- Function: one of three spars that carry a tail fin on a towed underwater body.
- Datum: the axis of the tail boom; r runs out along the fin.
- Boom: aluminium tube, 350 mm outside, 6 mm wall. An aluminium frame plate inside it touches the spar's side, and the spar is welded to both.
- An aluminium root plate, also welded to it, ends at r = 180 mm.
- The tip plate is 10 mm thick, sits on the spar's end at r = 970 mm and is held by one M8 × 25 countersunk screw.
- A second fin's spar meets the same axis at 60° to this one.
- Inside the fin there is 75 mm of room at the tightest place.
- Load: 6.2 kN on the whole fin, centred 390 mm beyond the root plate.
- Seawater to 300 m; the fin floods.
- Twelve a year.

The spar is welded to an aluminium boom, so it is aluminium too: the two weld together, and form no galvanic cell in the seawater.

The worst bending is at the root plate: 6.2 kN × 0.39 m / 3 = 0.81 kNm a spar. A solid 48 mm bar has a section modulus of 10.9 cm³, which gives 74 MPa. Welded 6061-T6 keeps only some 115 MPa beside the weld, so there is no case for a much thinner bar. Being round, it needs only drilled or round-cut holes in its neighbours and may sit at any angle.

It is 900 mm long, from r = 70 to 970 mm. Starting at 70 mm leaves about 100 mm inside the boom for the weld to the frame. The opposite spar would touch it only if both went on to r = 42 mm.

The bar is sawn square. One end is tapped M8, 20 mm deep, for the 15 mm of screw that passes the tip plate.

CAD program (FreeCAD, mm):

```python
"""Fin spar. Z runs out along the fin, and z = 0 is the inner end, at r = 70 mm from the boom's axis."""

import math
import FreeCAD as App
import Part
from FreeCAD import Vector

PITCH = {3: 0.5, 4: 0.7, 6: 1, 8: 1.25, 10: 1.5, 12: 1.75, 16: 2, 18: 2.5, 20: 2.5}
FIN_TIP = 970
FIN_SPAR = dict(type="round", d=48)
FIN_SPAR_FROM = 70


def tapped(m, depth):
    """A blind thread from z = 0 downward, with its tapping hole."""
    core, end = (m - PITCH[m]) / 2, -depth - 3 * PITCH[m]
    point = core * math.tan(math.radians(31))
    thread = Part.makeCylinder(m / 2, depth, Vector(0, 0, -depth))
    hole = Part.makeCylinder(core, -depth - end, Vector(0, 0, end))
    tip = Part.makeCone(0, core, point, Vector(0, 0, end - point))
    return thread.fuse([hole, tip]).removeSplitter()


length = FIN_TIP - FIN_SPAR_FROM
spar = Part.makeCylinder(FIN_SPAR["d"] / 2, length)

result = spar.cut(tapped(8, 20).translated(Vector(0, 0, length)))
Part.show(result)
```
